Design the cover that closes a helicopter rotor gearbox from below and holds the lower bearing of its upright mast. Heights are from the joint face, angles from above with the pinion at 90°.

The case has a 438 mm pilot bore, 6 mm deep, and twelve M8 threads on a 472 mm circle, the first at 15°. The bearing cup is 100 mm across and 21 mm wide; its back lies 21 mm down, on a 0.5 mm shim. Under it turn a 72 mm washer and a bolt head that reach 41 mm down. Frame members pass 20 mm under the joint, from 140 mm out sideways and 178 mm fore and aft.

An M12 oil outlet is needed 100 mm out at 180°, and an M12 hole for a rigging pin 78 mm out at 90°. The bearing gives about 26 kN sideways and 14 kN down, in hot oil. Sixty a year.

A356, sand-cast and then machined in two set-ups, gives plate, bearing housing and ribs in one oil-tight piece, and sixty a year don't justify a metal die.

The plate is 10 mm thick, so that an 8 mm screw head still clears the frame by 2 mm. Its stiffness comes from four ribs underneath. They are 26 mm deep at the bearing housing and run out to 3 mm, which takes them over the frame members.

A spigot 4 mm high centres the cover and takes the side load: 26 kN over 438 × 4 mm is 15 MPa. The bearing seat is bored to 99.92 mm, to stay tight when the aluminium is hot, with about 14 mm of wall round it. Below it an 82 mm pocket, 44 mm down, clears the washer by 5 mm and the bolt head by 3. This pocket lies under the outlet, so it keeps a little old oil. Sump and rim are tapered to leave the sand.

The model, in CadQuery:

```python
"""Bottom cover. z = 0 lies on the pinion's axis, 90 mm above the joint face; the pinion lies toward +y."""

import cadquery as cq

LINK_Z = 1400  # the pinion's axis, above the ground
CLEAR = {3: 3.4, 4: 4.5, 5: 5.5, 6: 6.6, 8: 9, 10: 11, 12: 13.5, 14: 15.5, 16: 17.5}
DECK_Z = 1310
FOOT_OD, FOOT_T = 100, 27
FOOT_SEAT = FOOT_OD - 0.08
SHIM = 0.5  # behind the cups, chosen to set end play and the bevel gears' mesh
BOX_BOTTOM = DECK_Z - LINK_Z
BOX_R = 246
BOX_PILOT = 438
COVER_SCREWS, COVER_T, COVER_SPIGOT, SUMP = (472, 12, 15), 10, 4, (126, -143, 82, -134)  # sump: outside, its bottom, pocket, its floor
RIG_R = 78
GEAR_HUB_FOOT = -84  # the shoulder of the lower bearing, which sits on the gear hub's nose
DRAIN_AT = (-100, 0)


def chain(steps, end_r):
    """(diameter, z, chamfer) steps of a turned outline as (r, z) corners; its end faces run toward end_r."""
    points = [(end_r, steps[0][1])] + [(s[0] / 2, s[1]) for s in steps] + [(end_r, steps[-1][1])]
    out = []
    for k, s in enumerate(steps, 1):
        here = cq.Vector(*points[k])
        if len(s) > 2:
            out += [(here + (cq.Vector(*points[n]) - here).normalized() * s[2]).toTuple()[:2] for n in (k - 1, k + 1)]
        else:
            out.append(points[k])
    return out


def cover_outside(stock):
    top, under = BOX_BOTTOM + COVER_SPIGOT + stock, BOX_BOTTOM - COVER_T
    outline = chain([(SUMP[0], SUMP[1], 4), (SUMP[0] + 4, under, 3), (2 * BOX_R - 1, under), (2 * BOX_R - 1 + (top - under) * 0.06, top)], 0)
    cover = (
        cq.Workplane("XZ")
        .polyline([(0, SUMP[1])] + outline + [(0, top)])
        .close()
        .revolve(360, (0, 0), (0, 1))
    )
    rib = cq.Solid.makeLoft(
        [
            cq.Wire.makePolygon([cq.Vector(*p) for p in ((r, -6, under + 1), (r, -4, z), (r, 4, z), (r, 6, under + 1))], close=True)
            for r, z in ((50, under - 28), (BOX_R - 33, under - 3))
        ],
        True,
    )
    for angle in (45, 135, 225, 315):
        cover = cover.union(cq.Workplane(obj=rib).rotate((0, 0, 0), (0, 0, 1), angle))
    return cover


def make_bottom_cover():
    top = BOX_BOTTOM + COVER_SPIGOT
    joint = cq.Workplane("XY", origin=(0, 0, BOX_BOTTOM))
    upper = cq.Workplane("XY", origin=(0, 0, top))
    pcd, count, start = COVER_SCREWS
    return (
        cover_outside(0)
        .cut(joint.circle(BOX_R + 5).circle(BOX_PILOT / 2 - 0.05).extrude(COVER_SPIGOT))
        .cut(joint.circle(BOX_PILOT / 2 - 9).circle(SUMP[0] / 2).extrude(COVER_SPIGOT))
        .cut(upper.circle(FOOT_SEAT / 2).extrude(-(top - GEAR_HUB_FOOT + FOOT_T + SHIM)))
        .cut(upper.circle(SUMP[2] / 2).extrude(-(top - SUMP[3])))
        .cut(joint.polarArray(pcd / 2, start, 360, count).circle(CLEAR[8] / 2).extrude(-COVER_T))
        .cut(joint.pushPoints([DRAIN_AT, (0, RIG_R)]).circle(12 / 2).extrude(-COVER_T))
    )


result = make_bottom_cover()
```
